Two rockers, each with a drive wheel and a castor, swing ±3 degrees on one cross shaft at the rear of a shelf-carrying robot. Distances are from the robot's centre line. The frame's 6 mm girders have their outer faces at 183 mm. Outside them, each rocker's flanged bushes, 25 mm in bore, take up 183.3 to 218.3 mm, followed by a 1 mm shim. One rocker can load the shaft with 2.5 kN, centred at 213 mm, when the floor lifts a corner. Two lugs at 46 to 52 mm pull on it lengthwise, sharing up to 3.6 kN of lift force with other frame parts. The floor plate lies 13 mm below the axis and has a 6.2 mm hole on the centre line. One per robot, 1,000 a year.

One through shaft keeps both pivots in line, which two stubs would not do after welding. I take 25 mm bright bar in S355, 445 mm long, which clears the floor plate by 0.5 mm. The bar is bought ground to f7, 24.96 to 24.98 mm, for the bushes: drawn bar may be 0.08 mm under size, and would not always clean up to the 24.96 mm modelled at the ends. The model's 25 mm middle then comes out at the ground size too, which harms nothing. Only the end chamfers are turned, and a groove for a circlip outside each shim.

The rocker's 2.5 kN acts 36 mm from the girder's inner face: 90 N m over 1,534 mm³ is 59 MPa. If the shaft took the whole lift pull alone, 1.8 kN at 128 mm would give 150 MPa, still well below yield.

It is welded at the girders' inner faces, away from the bushes. A 6 mm cross hole takes a dowel through the floor plate, which centres the shaft first.

The model, in OpenSCAD:

```openscad
// Rocker shaft. It runs through both girders and is welded at their inner faces, clear of the bushes; a dowel through the floor centres it.

$fn = 96;
eps = 0.01;

GIRDER_Y = 180;
PLATE_T = 6;
GIRDER_OUT = GIRDER_Y + PLATE_T / 2;
ROCKER_SHAFT_D = 25;
TUBE_D = 40;
TUBE_L = 32;
BUSH_FLANGE = 1.5;
TUBE_Y = GIRDER_OUT + 0.3 + BUSH_FLANGE;
ROCKER_CLIP_Y = TUBE_Y + TUBE_L + BUSH_FLANGE + 1.2;

ROCKER_SHAFT_HALF = ROCKER_CLIP_Y + 3;
ROCKER_JOURNAL_R = (ROCKER_SHAFT_D - 0.04) / 2;  // f7 in the bushes
CLIP_GROOVE = [23.9, 1.3];  // DIN 471 groove
ROCKER_SHAFT_END = [
    [ROCKER_SHAFT_D / 2, GIRDER_OUT - 1],
    [ROCKER_JOURNAL_R, GIRDER_OUT],
    [ROCKER_JOURNAL_R, ROCKER_SHAFT_HALF - 0.8],
    [ROCKER_JOURNAL_R - 0.8, ROCKER_SHAFT_HALF],
    [0, ROCKER_SHAFT_HALF]
];

module make_ring(outside, bore, length) {
    difference() {
        cylinder(d = outside, h = length);
        translate([0, 0, -eps])
            cylinder(d = bore, h = length + 2 * eps);
    }
}

module shaft() {
    root = CLIP_GROOVE[0];
    width = CLIP_GROOVE[1];
    last = len(ROCKER_SHAFT_END) - 1;

    difference() {
        rotate_extrude()
            polygon(concat(
                [for (i = [last:-1:0]) [ROCKER_SHAFT_END[i][0], -ROCKER_SHAFT_END[i][1]]],
                ROCKER_SHAFT_END
            ));

        for (z = [ROCKER_CLIP_Y, -ROCKER_CLIP_Y - width])
            translate([0, 0, z])
                make_ring(TUBE_D, root, width);

        rotate([90, 0, 0])
            cylinder(d = 6, h = 2 * TUBE_D, center = true);
    }
}

shaft();
```
